Grippers bolt to the end of a robot arm through this part. Take the tool face as datum. The gripper centres on a 55 mm rim, uses eight M3 screws equally spaced on a 44 mm circle, and is clocked by a 3 mm pin on that circle, 14° to either side of one screw. Its lead must reach a small board behind the flange, so the middle has to stay open.

The hand behind is Ø56 and begins 1.5 mm from the datum. It has a 50 mm socket that ends 12.3 mm from the datum, eight radial M2.5 screws at 6.5 mm, midway between the M3s, and a 2.5 mm dowel in its floor. The dowel stands 22.5 mm from the axis, behind the pin hole that is clockwise of its screw as seen from the gripper. The load is 5 kg with its centre 50 mm out, and up to 20 N m in a hard stop. Grippers will be changed often. We make 120 a year, for indoor rooms.

Rim and spigot must run true to each other, so I turn both from 6061-T6 and mill the inside afterwards. The rim is Ø55 and 1.5 mm thick. Behind it a spigot of Ø49.85 fills the hand's socket to within 0.3 mm of its floor.

To keep the middle open I leave metal only where screws need it. Each M3 thread, 6 mm deep, has a lug 6.4 mm wide. One broader lug holds a screw and both 3 mm pin holes. Between the lugs the mouth opens to Ø48 for the first 4 mm. Behind that it narrows to Ø42, so the radial M2.5 screws find almost 4 mm of wall.

In a 20 N m stop the most loaded M3 sees about 2 × 20,000 / (8 × 22) = 230 N, which is little for threads of that depth. A dowel hole at the back sets the angle. The inside is painted black.

CAD program (FreeCAD, mm):

```python
"""Tool flange. A thin ring, open right through, with a lug for each of the tool's screws.

z = 0 is the hand's yaw axis; the tool face looks down, at z = -56."""

import math
import FreeCAD as App
import Part
from FreeCAD import Vector

HAND = 56  # from the yaw axis to the tool face
FIT = 0.04  # half of it is the dowel's play in its hole
LEAD = 0.4  # lead-in chamfer
PITCH = {2: 0.4, 2.5: 0.45, 3: 0.5, 4: 0.7, 8: 1.25, 10: 1.5}
TOOL_D, TOOL_FLANGE_T, TOOL_SPIGOT, TOOL_PCD, TOOL_SCREW_Z = 56, 1.5, 50, 44, -49.5
TOOL_FLOOR = -44
TOOL_PLAY = 0.15
TOOL_MOUTH, TOOL_RECESS, TOOL_BORE, TOOL_LUG_D, TOOL_CORNER = 48, 4, 42, 6.4, 1.8  # the flange is an open ring; behind its mouth the wall is thicker, for the radial screws
TOOL_PINS = (31, 59)  # a tool is centred on the rim, and clocked by a pin in a 3 H7 hole
TOOL_DOWEL = (22.5, TOOL_PINS[1])  # radius and angle
TOOL_LUGS = [45 * k for k in range(8)]
TOOL_RADIAL = [22.5 + 45 * k for k in range(8)]
Z = Vector(0, 0, 1)


def polar(r, angle):
    return Vector(r * math.cos(math.radians(angle)), r * math.sin(math.radians(angle)), 0)


def circle_of(pcd, angles):
    return [polar(pcd / 2, angle) for angle in angles]


def broken(profile):
    """A profile of (r, z) corners; a third number is that corner's chamfer."""
    points = []
    for k, corner in enumerate(profile):
        here = Vector(corner[0], 0, corner[1])
        if len(corner) == 2:
            points.append(here)
            continue
        for other in (profile[k - 1], profile[(k + 1) % len(profile)]):
            way = Vector(other[0], 0, other[1]) - here
            points.append(here + way * (corner[2] / way.Length))
    return points


def turned(profile):
    points = broken(profile)
    face = Part.Face(Part.makePolygon(points + points[:1]))
    return face.revolve(Vector(0, 0, 0), Z, 360)


def arc(centre, a, b):
    """The shorter arc from a to b."""
    middle = (a - centre) + (b - centre)
    middle.normalize()
    return Part.Arc(a, centre + middle * (a - centre).Length, b).toShape()


def opening(d):
    """A disc less the lugs, with rounded corners where the lugs meet its rim."""
    lug = TOOL_LUG_D / 2
    pitch, inner, reach = TOOL_PCD / 2, d / 2 - TOOL_CORNER, lug + TOOL_CORNER
    # angle at the axis between a lug's centre and its corner's centre
    swing = math.degrees(math.acos((inner**2 + pitch**2 - reach**2) / (2 * inner * pitch)))
    # the two pins share one wide lug
    lugs = sorted([(angle, angle) for angle in TOOL_LUGS if not TOOL_PINS[0] < angle < TOOL_PINS[1]] + [TOOL_PINS])
    edges = []
    for (first, last), (following, _) in zip(lugs, lugs[1:] + lugs[:1]):
        p, q = polar(pitch, first), polar(pitch, last)
        before, after = polar(inner, first - swing), polar(inner, last + swing)
        start = p + (before - p) * (lug / reach)
        end = q + (after - q) * (lug / reach)
        edges.append(arc(before, polar(d / 2, first - swing), start))
        if first == last:
            edges.append(arc(p, start, end))
        else:
            inward = polar(-lug, (first + last) / 2)
            edges.append(arc(p, start, p + inward))
            edges.append(Part.LineSegment(p + inward, q + inward).toShape())
            edges.append(arc(q, q + inward, end))
        edges.append(arc(after, end, polar(d / 2, last + swing)))
        edges.append(arc(Vector(0, 0, 0), polar(d / 2, last + swing), polar(d / 2, following - swing)))
    return Part.Face(Part.Wire(edges))


def prism(face, low, high):
    return face.translated(Z * low).extrude(Z * (high - low))


def facing(height, points, side=1):
    """Places for holes at points of a level face; their z looks out of the face, to that side."""
    return [App.Placement(p + Z * height, App.Rotation(Z, Z * side)) for p in points]


def radial(d, z, angles):
    """Places round a cylinder, looking outward."""
    return [App.Placement(polar(d / 2, angle) + Z * z, App.Rotation(Z, polar(1, angle))) for angle in angles]


def hole(d, depth):
    """A through hole below z = 0."""
    return [(0, 0), (d / 2, 0), (d / 2, -depth), (0, -depth)]


def tapped(d, depth):
    """A blind thread, over its tap drill's hole and point."""
    core, floor = (d - PITCH[d]) / 2, depth + 3 * PITCH[d]
    return [(0, 1), (d / 2, 1), (d / 2, -depth), (core, -depth), (core, -floor), (0, -floor - 0.6 * core)]


def reamed(d, depth):
    floor = depth + 0.8
    return [(0, 1), (d / 2, 1), (d / 2, -floor), (0, -floor - 0.3 * d)]


def drill(piece, profile, places):
    """Takes the hole out of the piece at each place."""
    tool = turned(profile)
    for place in places:
        piece = piece.cut(tool.transformed(place.toMatrix()))
    return piece


def tool_dowel(gap, side):
    return facing(TOOL_FLOOR + gap, [polar(*TOOL_DOWEL)], side)


def tool_flange_profile():
    r, rim, face, bore = (TOOL_SPIGOT - TOOL_PLAY) / 2, TOOL_D / 2 - 0.5, -HAND, (TOOL_PCD - TOOL_LUG_D) / 2 - 0.3
    return [(bore, face), (rim, face, LEAD), (rim, face + TOOL_FLANGE_T), (r, face + TOOL_FLANGE_T), (r, TOOL_FLOOR, LEAD), (bore, TOOL_FLOOR)]


pins = circle_of(TOOL_PCD, TOOL_PINS)
flange = turned(tool_flange_profile())
for d, floor in ((TOOL_MOUTH, TOOL_RECESS - HAND), (TOOL_BORE, TOOL_FLOOR)):
    flange = flange.cut(prism(opening(d), -HAND, floor))
flange = flange.removeSplitter()
flange = drill(flange, tapped(3, 6), facing(-HAND, circle_of(TOOL_PCD, TOOL_LUGS), -1))
flange = drill(flange, reamed(3.01, 4), facing(-HAND, pins, -1))
flange = drill(flange, reamed(2.5 + FIT / 2, 3), tool_dowel(0, 1))
flange = drill(flange, hole(2.5, (TOOL_SPIGOT - TOOL_BORE) / 2 + 0.5), radial(TOOL_SPIGOT, TOOL_SCREW_Z, TOOL_RADIAL))

result = flange.removeSplitter()
Part.show(result)
```
